- Fixed half of a door catch: a sprung ball in the door snaps behind it and draws the door onto its seal.
- Datum: front face of a 15 mm plate, with an M8 thread right through it (core 6.8 mm). The stud goes in from behind, and is set and locked from there with the door shut.
- Ball: hardened steel, 4.5 mm across, moving square to the stud's axis. Free, its tip is 2.05 mm from that axis; it can retreat 1.5 mm, at 15 to 30 N.
- The ball's line is 11.45 mm in front of the datum when the door is vented, and 10.3 when pumped down.
- Socket in the door: 10 mm across, its floor 18.8 mm from the datum.
- Draw about 12 N per catch. 50,000 cycles, greased; 200 a year.

The stud enters through its own thread, so the head must pass a 6.8 mm core: I make it 6.5. It pushes the ball back 1.2 of its 1.5 mm.

Behind the head a 30° ramp falls to a 3.5 mm neck. With the door vented, the ramp holds the ball back 0.66 mm, at about 21.6 N, and draws with 21.6 x tan 30° = 12.5 N. Pumped down, the ball just touches the ramp, so it pulls over the whole way. A gentler 25° cone in front eases shutting.

The stud is 50 mm long: about 17 in front of the plate, 15 in it, and the rest for a washer and two lock nuts. A screwdriver slot in the rear end sets the draw.

A hardened ball would soon dent soft stainless, so the stud is 17-4PH, threaded and turned from bar, then aged to H900.

CAD program (FreeCAD, mm):

```python
"""Catch stud."""

import math

import FreeCAD as App
import Part
from FreeCAD import Vector

STUD_D, STUD_L, STUD_THREAD_L, STUD_SLOT_W, STUD_SLOT_DEPTH = 8, 50, 33, 1.2, 2
HEAD_D, NECK_D, NECK_END, RELIEF_D, HEAD_LAND, RAMP, LEAD_IN = 6.5, 3.5, 10, 6, 1, 30, 25
LEAD_L, RAMP_L = [(HEAD_D - NECK_D) / 2 / math.tan(math.radians(a)) for a in (LEAD_IN, RAMP)]


def stud_profile():
    """Radius and length from the tip: lead-in, head, ramp, neck, relief and thread."""
    shoulder, bevel = STUD_L - STUD_THREAD_L, (STUD_D - RELIEF_D) / 2
    return [(NECK_D / 2, 0), (HEAD_D / 2, LEAD_L), (HEAD_D / 2, LEAD_L + HEAD_LAND), (NECK_D / 2, LEAD_L + HEAD_LAND + RAMP_L),
            (NECK_D / 2, NECK_END), (RELIEF_D / 2, NECK_END + (RELIEF_D - NECK_D) / 2), (RELIEF_D / 2, shoulder - bevel),
            (STUD_D / 2, shoulder), (STUD_D / 2, STUD_L - bevel), (RELIEF_D / 2, STUD_L)]


points = [Vector(r, 0, z) for r, z in [(0, 0), *stud_profile(), (0, STUD_L), (0, 0)]]
stud = Part.Face(Part.makePolygon(points)).revolve(Vector(0, 0, 0), Vector(0, 0, 1), 360)
slot = Part.makeBox(2 * STUD_D, STUD_SLOT_W, STUD_SLOT_DEPTH,
                    Vector(-STUD_D, -STUD_SLOT_W / 2, STUD_L - STUD_SLOT_DEPTH))

result = stud.cut(slot)
Part.show(result)
```
